Job: a removable plate in the flank of a battery-driven carrier that holds the charging socket. 30 a year.

Sizes from the middle of the opening, x along and y up:
- The side plate's opening is 332 x 116 mm with R6 corners. A frame inside it leaves a recess 3.2 deep, and has M10 threads on 294 x 76. The frame itself is open over 295.6 x 79.6, with large corner radii.
- The socket's body is 50 x 26 and reaches 55 behind the plate's outer face. Its outer flange is 74 x 36, with two M3 threads from behind, 62 apart.
- Its cable arrives through a duct at y = 20.

Plugging in pushes and pulls with about 100 N. The flank should stay smooth, since chassis and people pass close by.

A recess of 3.2 mm asks for 3 mm sheet: the plate then lies flush with the flank, and only the socket and the screws with their washers stand out. S235, laser-cut and painted, needs no bend. Pushed, the plate lies on the frame all round. Pulled, it hangs on its four screws: as a beam 294 long, 100 N in the middle gives 7350 N mm, or about 57 MPa beside the socket's cut-out, and bends it by about 1 mm, which is little for it.

The outline is 326 x 110 with R3 corners, which leaves 3 mm of gap for paint and fit. Four 11 mm holes on 294 x 76 take the M10 screws with some play.

I put the socket at y = 20, level with the duct, so its cable, which comes along the vehicle, needs only one bend to reach it. Its cut-out is 50.6 x 26.6, or 0.3 mm free on each side. Two 3.4 mm holes, 62 apart, let the M3 screws in from behind, where nobody can undo them from outside. The body's cut-out and its screws all lie within the frame's opening.

The part in build123d (millimetres):

```python
"""Charging hatch."""

from build123d import *

SHEET_T = 3.04
CLEAR = {3: 3.4, 4: 4.5, 5: 5.5, 6: 6.6, 8: 9, 10: 11, 12: 13.5, 16: 17.5, 20: 21, 24: 25}
SIDES = (-1, 1)  # both ways from the middle; x runs to the rear
GAP = 3
HATCH = (326, 110)
HATCH_SCREWS = (294, 76)
SOCKET_RISE, SOCKET_BODY, SOCKET_SCREWS = 20, (50, 26), 62


def corners(size, at=(0, 0)):
    return [(at[0] + i * size[0] / 2, at[1] + j * size[1] / 2) for i in SIDES for j in SIDES]


def grown(size, by):
    return size[0] + 2 * by, size[1] + 2 * by


def holes(points, d):
    with Locations(*points):
        Circle(d / 2, mode=Mode.SUBTRACT)


def side_hatch():
    with BuildPart() as hatch:
        with BuildSketch():
            RectangleRounded(*HATCH, GAP)
            holes(corners(HATCH_SCREWS), CLEAR[10])
        extrude(amount=SHEET_T)
    return hatch.part


with BuildPart() as hatch:
    add(side_hatch())
    with BuildSketch():
        with Locations((0, SOCKET_RISE)):
            RectangleRounded(*grown(SOCKET_BODY, 0.3), 3)
            with GridLocations(SOCKET_SCREWS, 0, 2, 1):
                Circle(CLEAR[3] / 2)
    extrude(amount=SHEET_T, mode=Mode.SUBTRACT)

result = hatch.part
```
